A pump needs a lifting handle at each end. Full, it weighs about 9 kg, and people will sometimes lift it by one handle, so allow 90 N, pulling upwards on the pump's centreline.

The handle fixes into the top edge of an aluminium flange, 13 mm thick, at a point 44.5 mm to the side of the centreline. Holes there may go 24 mm deep; beyond that is an air chamber. A housing 62.5 mm wide stands on the centreline and rises 24 mm above the flange's edge, and fingers must fit between it and the handle. Stay within 60 mm of the edge in height, because of pipework. Acid fumes surround it all.

There is one fixing point, to the side, so the handle is a single rod that rises and then bends over the pump. The arm is 78 mm long and passes the centreline by 33.5 mm, so a hand can grip it there.

With 90 N at 44.5 mm, an 8 mm rod sees 80 MPa where it leaves the flange, which 304 takes easily. A thread at that point would be the weak spot. So the rod goes 19 mm into the flange and only its first 14 mm is to be threaded M8; the plain shank takes the bending. For that, the hole is plain for its first 7 mm, 8.1 mm wide, and tapped M8 below.

The top is 52 mm above the edge, inside the limit. That leaves 20 mm over the housing: enough for fingers, though tight in thick gloves.

The rod is threaded, bent at a 10 mm centreline radius and coated with baked PTFE against the fumes. The 19 mm that go into the flange are masked from the coat and fixed with locking compound, so that the arm can't swing aside or unscrew. Both ends have a 0.5 mm chamfer.

The model, in FreeCAD:

```python
"""Handle.

The origin is the middle of the rod's threaded end, 19 mm below the flange's edge.
Z points up, and the arm runs towards -X, over the pump.
AXIS_H (the pump's axis) and HANDLE_TOP are heights above the pump's feet.
"""

import FreeCAD as App
import Part
from FreeCAD import Vector

AXIS_H = 88
FLANGE_H = 120
HANDLE_D = 8
HANDLE_TOP = 200
HANDLE_ARM = 78
HANDLE_R = 10
HANDLE_SUNK = 19
HANDLE_FROM = FLANGE_H / 2 - HANDLE_SUNK
HANDLE_RISE = HANDLE_TOP - HANDLE_D / 2 - AXIS_H - HANDLE_FROM

# upright, bend and arm
bend_z = HANDLE_RISE - HANDLE_R
upright = Part.makeCylinder(HANDLE_D / 2, bend_z)
section = Part.Face(Part.Wire(Part.makeCircle(HANDLE_D / 2, Vector(0, 0, bend_z))))
bend = section.revolve(Vector(-HANDLE_R, 0, bend_z), Vector(0, -1, 0), 90)
arm = Part.makeCylinder(
    HANDLE_D / 2, HANDLE_ARM - HANDLE_R, Vector(-HANDLE_R, 0, HANDLE_RISE), Vector(-1, 0, 0)
)
handle = upright.multiFuse([bend, arm]).removeSplitter()

# the rims of the two flat ends
rims = [
    e
    for e in handle.Edges
    if e.CenterOfMass.z < 0.01 or e.CenterOfMass.x < -HANDLE_ARM + 0.01
]
handle = handle.makeChamfer(0.5, rims)

result = handle
Part.show(result)
```
